Two hundred of these a year close the front of a robot's moving head, while a carriage behind travels 120 mm up and down and carries its load outside. Heights count from the head's lower edge and widths from its middle. The frame's front face is 95.8 wide and has M3 threads at x ±15, z 4 and 208. The carriage reaches the outside by two ribs, 3 mm thick, at x ±33; over the stroke they sweep z 15 to 197. Its plate runs 1 mm behind the frame's front plane, so nothing may bow inward. A fingertip must not get in. The side covers are 98 wide outside and end 11 mm behind the front plane; the top cover's underside is at 237.

Only the two ribs need to pass, so two narrow slots replace one wide window. Each is 4 mm wide, which leaves 0.5 a side for a rib and is too narrow for a fingertip. They run from z 10 to 202, 5 mm beyond the ribs' sweep at both ends.

The part is laser-cut from 1 mm DC01 and folded into a shallow channel 98 wide. Its side flanges reach back to 0.5 mm from the side covers. They also stiffen the long outer strips beside the slots, which would otherwise be free to bow toward the carriage.

At 236 high it ends 1 mm under the top cover. Four M3 screws, all above or below the slots, hold it to the frame. The load outside must be unbolted from the ribs before it can come off. The blank is brushed to break its edges, then folded and painted.

CAD program (build123d, mm):

```python
"""Head front. y counts from the frame's rear face to the front, so the frame's front plane is at y = 105."""

from build123d import *

EDGE_BREAK = 0.25  # on cut edges that a hand meets; sheet too large to tumble is brushed on both faces before it is folded
HEAD_W = 96
HEAD_D = 105
HEAD_H = 238
HEAD_SHEET = 1
HEAD_FRONT_SCREWS = 30
PLATE = 8
BODY_H = 196
TOP_Z = PLATE + BODY_H
Z_GAUGE = 66
Z_SLOT_W = 4
CLEAR = {3: 3.4, 4: 4.5, 5: 5.5, 6: 6.6, 8: 9}
FRONT = (0, 1, 0)
LOW = (Align.CENTER, Align.CENTER, Align.MIN)
CUT = Mode.SUBTRACT


def facing(point, way):
    return Plane(point, z_dir=way).location


def pair(spacing, middle=0):
    return middle - spacing / 2, middle + spacing / 2


def pad(xs, ys, zs, radius, mode=Mode.ADD, plane=Plane.XY):
    """A rounded rectangle on a plane, extruded from one height to another."""
    with BuildSketch(plane.offset(zs[0])) as outline:
        with Locations((sum(xs) / 2, sum(ys) / 2)):
            RectangleRounded(abs(xs[1] - xs[0]), abs(ys[1] - ys[0]), radius)
    extrude(outline.sketch, zs[1] - zs[0], mode=mode)


def boss(points, way, d, length, mode=Mode.ADD):
    with Locations(*[facing(p, way) for p in points]):
        Cylinder(d / 2, length, align=LOW, mode=mode)


def drill(points, way, d, depth):
    boss(points, way, d, depth, CUT)


def fold(plane, line, t, span):
    """Sheet that follows a line on a plane, lies to its left, and is bent at an inner radius of one thickness."""
    line = [Vector(p) for p in line]
    lefts = [Vector(a.Y - b.Y, b.X - a.X).normalized() for a, b in zip(line, line[1:])]
    far = [p + (m + n) * (t / (1 + m.dot(n))) for p, m, n in zip(line, lefts[:1] + lefts, lefts + lefts[-1:])]
    with BuildSketch(plane.offset(span[0])) as section:
        Polygon(*line, *far[::-1], align=None)
        for k in range(1, len(line) - 1):
            outer, inner = (line[k], far[k]) if lefts[k - 1].cross(lefts[k]).Z > 0 else (far[k], line[k])
            fillet(section.vertices().sort_by_distance(inner)[0], t)
            fillet(section.vertices().sort_by_distance(outer)[0], 2 * t)
    extrude(section.sketch, span[1] - span[0])


def break_cut_edges(sheet, t, size, in_seam=lambda p: False):
    """Chamfers the outline and the cut-outs of a sheet on both faces; size 0 leaves it as the laser cuts it."""
    def across(edge):
        return abs(edge.length - t) < 0.001

    if not size:
        return
    cuts = sheet.faces().filter_by(lambda f: 2 * f.area < t * f.outer_wire().length and len(f.edges().filter_by(across)) > 1)  # round holes are drawn square
    seams = cuts.filter_by(lambda f: in_seam(f.center()))
    chamfer([e for f in cuts if f not in seams for e in f.edges() if not across(e)], size)
    for face in seams:  # where two flanges meet at a box corner, each is chamfered up to the root of its bend
        with BuildPart(mode=Mode.PRIVATE) as rim:
            square = extrude(face, -t)
            chamfer([e for e in rim.faces().sort_by(Axis(face.center(), face.normal_at()))[-1].edges() if not across(e)], size)
        add(square - rim.part, mode=CUT)


HEAD_SCREW_ZS, HEAD_SEAM_Y = (PLATE / 2, TOP_Z + PLATE / 2), 94
edge_break = EDGE_BREAK

half, front = HEAD_W / 2 + HEAD_SHEET, HEAD_D + HEAD_SHEET
with BuildPart() as cover:
    fold(Plane.XY, [(half, HEAD_SEAM_Y + 0.5), (half, front), (-half, front), (-half, HEAD_SEAM_Y + 0.5)], HEAD_SHEET, (0, HEAD_H - 2 * HEAD_SHEET))
    for x in pair(Z_GAUGE):  # the carriage's ribs run here
        pad(pair(Z_SLOT_W, x), (PLATE + 2, TOP_Z - 2), (-front, -HEAD_D), 1, CUT, Plane.XZ)
    drill([(x, HEAD_D, z) for x in pair(HEAD_FRONT_SCREWS) for z in HEAD_SCREW_ZS], FRONT, CLEAR[3], HEAD_SHEET)
    break_cut_edges(cover, HEAD_SHEET, edge_break)

result = cover.part
```
